Each blade of a drone's folding propeller needs a pivot that lets it swing while the screw through it is fully tight. The blade's root is carbon-filled nylon, 6 mm thick, with a 5.1 mm hole. A washer 0.5 mm thick lies above it and another below, each with a 5.3 mm bore; one is a wave washer and has to be held at that height. The stack is clamped between two flat metal plates by an M3 screw. At 6,800 rpm the blade pulls sideways with about 570 N. With two blades on each of four rotors and 100 aircraft, 800 are needed a year, for use in rain and dust.

A bush as long as the whole stack, 6 + 2 × 0.5 = 7 mm, takes the screw's clamping force from plate to plate. The blade then feels only the wave washer, however hard the screw is tightened.

I turn it from stainless 303, because filled nylon wears soft metal and the joint gets wet. The outside is 4.96 mm, free in the blade's 5.1 mm hole, and the 3.2 mm bore clears the screw, leaving a wall of 0.88 mm. The blade bears on it with 570 / (4.96 × 6) = 19 MPa. One end has a 0.3 mm chamfer so that blade and washers slip on. Length is the size that matters, so the second end is faced in its own chucking.

CAD program (CadQuery, mm):

```python
"""Blade bush."""

import cadquery as cq

PIVOT_PLAY = 0.04
BUSH_BORE = 3.2
BLADE_ROOT_T = 6
BLADE_BUSH_D = 5
WASHER_T = 0.5
BLADE_BUSH_L = BLADE_ROOT_T + 2 * WASHER_T


def spun(profile):
    """A solid turned about z from (diameter, z) corners."""
    return (
        cq.Workplane("XZ")
        .polyline([(d / 2, z) for d, z in profile])
        .close()
        .revolve(360, (0, 0), (0, 1))
    )


d = BLADE_BUSH_D - PIVOT_PLAY

result = spun([(BUSH_BORE, 0), (d, 0), (d, BLADE_BUSH_L - 0.3), (d - 0.6, BLADE_BUSH_L), (BUSH_BORE, BLADE_BUSH_L)])
```
